- Chassis of a 4.8 kg rack unit; 2,000 yearly. Datum: mid-width, front face, underside; mm.
- Cover: inner faces x ±218, z 42.8; rear y 320. M3 threads: top x −132/0/132, y 312.4; sides y 312, z 23.
- Brackets: M3, y 49/299, z 7/37; 110 N across each.
- Cover vents, 3 mm: 37-hole fields, y 103/148.5/222, z 20.4; rows 3.5 apart, staggered, pitch 7.
- Front frame: underside z 1.5, M3 at x ±65/±195, y 16.5. Panel lip ends y 11.
- Board posts, holes 4.2: y 26, x −186/−137/−89/−38/37/78; y 139, x −151/−65/−23/30/78; (−186,119), (4,88), (50,162), (64,230), (64,288); y 173.5, x −193/−151/−94/−65/−23/34; y 286.5, x −206/−150/−94/−78/−22/34.
- Supply posts, 4.2: x 124±22.25/183±22.25, y 180±34.95.
- M4 studs: (−14,158), (22,158), (125.5,245), (171.5,245). Clip posts, 7.1: x 96.5/200.5, y 248.
- Rear cut-outs: 116×27, x −150/−22, z 20.6; 17×14.5, x 54.5/73.5, z 14.35; z 21.4: inlets 27.5×32, x 125.5/171.5, 1.5 wall; switches 22×19.4, x 96.5/200.5.
- Rear M4 earth screw (64,31); cord-strap anchor between inlets.

The chassis must hold threads, locate the boards on its floor and be a good earth. Galvanised steel, 1.5 mm, suits the inlets' snaps. It is turret-punched, folded and left unpainted, so that studs and joints meet bare zinc.

Floor, sides and rear wall are one piece, with 3.5 mm reliefs at the rear corners. A 13 mm lip on the rear wall takes the cover's top screws. The floor starts at y = 11.6, 0.6 mm behind the panel's lip.

Bare sheet would give an M3 screw only three turns. Drawn collars add 1.3 mm, for 2.8 mm of thread. A bracket screw's 110 N then bears at 110 / (3 × 2.8) = 13 MPa.

The sides stand 0.3 mm inside the cover, so that it slides on. Four dimples a side, 0.3 mm high, fill that gap. Vent holes are 3.4 mm, which allows 0.2 mm of misalignment with the cover's.

The floor's front holes are countersunk from below to keep the screws flush. A lanced bridge, 3 mm proud of the rear wall, anchors the cord straps.

The part in CadQuery (millimetres):

```python
"""Tray. Floor, inner sides and rear wall with its lip"""

import cadquery as cq

WIDTH, DEPTH, HEIGHT = 438.4, 320, 44  # 19 inch rack, 1U
T, TRAY_T, R = 1.2, 1.5, 1.2  # zinc-coated sheet, the tray's sheet, inside bend radius
SEAM = 0.6  # behind the panel's lips, wide enough for four bends and the powder
FIT = 0.3  # at folded corners, and inside the cover's sides until their screws draw them in
BOTTOM_LIP = 11
REAR_LIP = 13
RELIEF = 3.5
DIMPLES, DIMPLE_D = [(y, 22) for y in (70, 126, 185, 260)], 3  # the cover's sides bear on them
BRACKET_Z = (7, 37)
SIDE_SCREWS = [(7.5, z) for z in BRACKET_Z] + [(312, 23)]  # y, z; the tray is tapped only at the last, the front frame at the others
BRACKET_HOLES = [(y, z) for y in (49, 299) for z in BRACKET_Z]  # M3, 6 deep at most, for 19 inch rack brackets in front or behind
TOP_SCREWS = [(x, DEPTH - 7.6) for x in (-132, 0, 132)]  # their collars clear the brake's die
FLOOR_SCREWS = [(x, 16.5) for x in (-195, -65, 65, 195)]
VENTS_Y = (103, 148.5, 222)
VENT_Z = 20.4
VENT_PITCH = 7
INNER_VENT_D = 3.4
M3, M4, CLEAR_D, SINK_D = 3, 4, 4, 5.6
TRAY_COLLAR_H = 1.3
STANDOFF_D = 4.2
HALF, BEND = WIDTH / 2, R + T
INNER = HALF - T - FIT  # outside of tray and frame
TRAY_Y, TRAY_TOP = BOTTOM_LIP + SEAM, HEIGHT - T
WALL_TOP = HEIGHT - BEND - FIT
STANDOFF_H, PCB = 6, 1.6
DECK = STANDOFF_H + PCB  # top of the boards
PLAY = 0.5  # round a socket in its window, enough for bends, weld and powder
LAN, SERIAL = (16, 13.5, 21.5, 1, 1), (115, 26, 28, 8, 2)
CARD_X, LAN_X = (-150, -22), (54.5, 73.5)
MAINS_X, MAINS_Z, FEEDS = 148.5, TRAY_TOP / 2, (-1, 1)  # one feed to each side of the cords' anchor
INLET_X, SWITCH_X = ([MAINS_X + s * out for s in FEEDS] for out in (23, 52))
ANCHOR_L, ANCHOR_W, ANCHOR_H = 20, 4, 3  # a lanced bridge for the straps of the two cord locks, which come with the cords
BOND_AT = (64, 31)  # M4 screw for the rack's earth strap
SWITCH_CUT, INLET_CUT = (22, 19.4), (27.5, 32)
JACK_FACE = DEPTH + 0.5
SETBACK = 3
MAIN_DEPTH = 146
BOARD_REAR = JACK_FACE - SETBACK
MAIN_HOLES = ([(x, 26) for x in (-186, -137, -89, -38, 37, 78)] + [(x, 139) for x in (-151, -65, -23, 30, 78)]
              + [(-186, 119), (4, 88), (50, 162), (64, 230), (64, 288)])
CARD_HOLES = [(x, -31) for x in (-56, 0, 56)] + [(x, -144) for x in (-43, -1, 56)]
CPU_AT = (4, 118)
SINK_T = 4
FOOT_W = 14
SINK_LEG = MAIN_DEPTH + 1 - CPU_AT[1]
FOOT_HOLES = [(x, SINK_LEG + SINK_T + FOOT_W / 2) for x in (-18, 18)]
SINK_STUDS = [(CPU_AT[0] + x, CPU_AT[1] + y) for x, y in FOOT_HOLES]
SUPPLY_X = (124, 183)
SUPPLY_Y = 180
SUPPLY_HOLES = [(a * 69.9 / 2, b * 44.5 / 2) for a in (-1, 1) for b in (-1, 1)]
EARTH = [(x, 245) for x in INLET_X]
CLIPS = [(x, 248) for x in SWITCH_X]  # the screws of the clips that hold the mains wires
CLIP_POST_D = 7.1
BOARD_POSTS = MAIN_HOLES + [(c + x, BOARD_REAR + y) for c in CARD_X for x, y in CARD_HOLES]
SUPPLY_POSTS = [(c + y, SUPPLY_Y + x) for c in SUPPLY_X for x, y in SUPPLY_HOLES]
REAR_WINDOWS = ([(x, DECK + j[1] / 2, j[0] + 2 * PLAY, j[1] + 2 * PLAY) for xs, j in ((CARD_X, SERIAL), (LAN_X, LAN)) for x in xs]
                + [(x, MAINS_Z, *cut) for xs, cut in ((SWITCH_X, SWITCH_CUT), (INLET_X, INLET_CUT)) for x in xs])
VENT_HOLES = [(y + i * VENT_PITCH / 2, VENT_Z + j * VENT_PITCH / 2) for y in VENTS_Y for i in range(-4, 5) for j in range(-4, 5)
              if (i + j) % 2 == 0 and abs(i * j) < 16]
BEHIND = (True, False, False)  # centred in x only


def holes(plane, d, places):
    return plane.pushPoints(places).circle(d / 2)


def dimples(x):
    """Cones on both sides, pointing outwards, with their wide ends at x."""
    return cq.Workplane("XY").newObject([
        cq.Solid.makeCone(DIMPLE_D / 2 + FIT, DIMPLE_D / 2, FIT, cq.Vector(s * x, y, z), cq.Vector(s, 0, 0))
        for s in (-1, 1) for y, z in DIMPLES
    ])


tapped = SIDE_SCREWS[2:] + BRACKET_HOLES

# floor and sides
tray = (
    cq.Workplane("XY", origin=(0, TRAY_Y, 0))
    .box(2 * INNER, DEPTH - TRAY_Y, WALL_TOP, centered=BEHIND)
    .edges("|Y and <Z").fillet(R + TRAY_T)
    .faces(">Z or <Y or >Y").shell(-TRAY_T)
    .cut(cq.Workplane("XY", origin=(0, DEPTH - RELIEF, 0)).box(WIDTH, RELIEF, RELIEF, centered=BEHIND))
)

# rear wall with its lip
rear = (
    cq.Workplane("XY", origin=(0, DEPTH - REAR_LIP, 0))
    .box(2 * (INNER - TRAY_T - FIT), REAR_LIP, TRAY_TOP, centered=BEHIND)
    .edges("|X and >Y").fillet(R + TRAY_T)
    .faces("<Y or <X or >X").shell(-TRAY_T)
    .cut(cq.Workplane("XY").box(WIDTH, DEPTH - RELIEF, RELIEF, centered=BEHIND))
)
tray = tray.union(rear)

# corner reliefs
tray = tray.cut(
    cq.Workplane("XY")
    .pushPoints([(-INNER, DEPTH), (INNER, DEPTH)])
    .box(2 * RELIEF, 2 * RELIEF, 2 * RELIEF)
)

# side collars, their threads and the vents
for x in (TRAY_T - INNER, INNER - TRAY_T - TRAY_COLLAR_H):
    tray = tray.union(holes(cq.Workplane("YZ", origin=(x, 0, 0)), M3 + TRAY_T, tapped).extrude(TRAY_COLLAR_H))
for d, places in ((M3, tapped), (INNER_VENT_D, VENT_HOLES)):
    tray = tray.cut(holes(cq.Workplane("YZ"), d, places).extrude(HALF, both=True))

# collars under the rear lip
lip = cq.Workplane("XY", origin=(0, 0, TRAY_TOP - TRAY_T))
tray = tray.union(holes(lip, M3 + TRAY_T, TOP_SCREWS).extrude(-TRAY_COLLAR_H))
lip = cq.Workplane("XY", origin=(0, 0, TRAY_TOP - TRAY_T))
tray = tray.cut(holes(lip, M3, TOP_SCREWS).extrude(2 * TRAY_T, both=True))

tray = tray.union(dimples(INNER)).cut(dimples(INNER - TRAY_T))

# rear openings
tray = tray.union(
    holes(cq.Workplane("XZ", origin=(0, DEPTH - TRAY_T, 0)), M4 + TRAY_T, [BOND_AT]).extrude(TRAY_COLLAR_H)
)
openings = holes(cq.Workplane("XZ", origin=(0, DEPTH, 0)), M4, [BOND_AT])
for x, z, w, h in REAR_WINDOWS + [(MAINS_X, MAINS_Z, ANCHOR_W, ANCHOR_L)]:
    openings = openings.moveTo(x, z).rect(w, h)
tray = tray.cut(openings.extrude(TRAY_T + TRAY_COLLAR_H))

# the cords' anchor
arch = [(0, -ANCHOR_L / 2), (ANCHOR_H, ANCHOR_H - ANCHOR_L / 2), (ANCHOR_H, ANCHOR_L / 2 - ANCHOR_H), (0, ANCHOR_L / 2)]
tray = tray.union(
    cq.Workplane("YZ", origin=(MAINS_X, DEPTH, MAINS_Z))
    .polyline(arch + [(y - TRAY_T, z) for y, z in arch[::-1]])
    .close()
    .extrude(ANCHOR_W / 2, both=True)
)

# floor holes
for d, places in ((STANDOFF_D, BOARD_POSTS + SUPPLY_POSTS), (M4, EARTH + SINK_STUDS), (CLIP_POST_D, CLIPS)):
    tray = tray.cut(holes(cq.Workplane("XY"), d, places).extrude(TRAY_T))

# countersunk from below, where y is reversed
underside = cq.Workplane(cq.Plane(origin=(0, 0, 0), xDir=(1, 0, 0), normal=(0, 0, -1)))
tray = (
    tray.copyWorkplane(underside)
    .pushPoints([(x, -y) for x, y in FLOOR_SCREWS])
    .cskHole(CLEAR_D, SINK_D, 90, TRAY_T)
)

result = tray
```
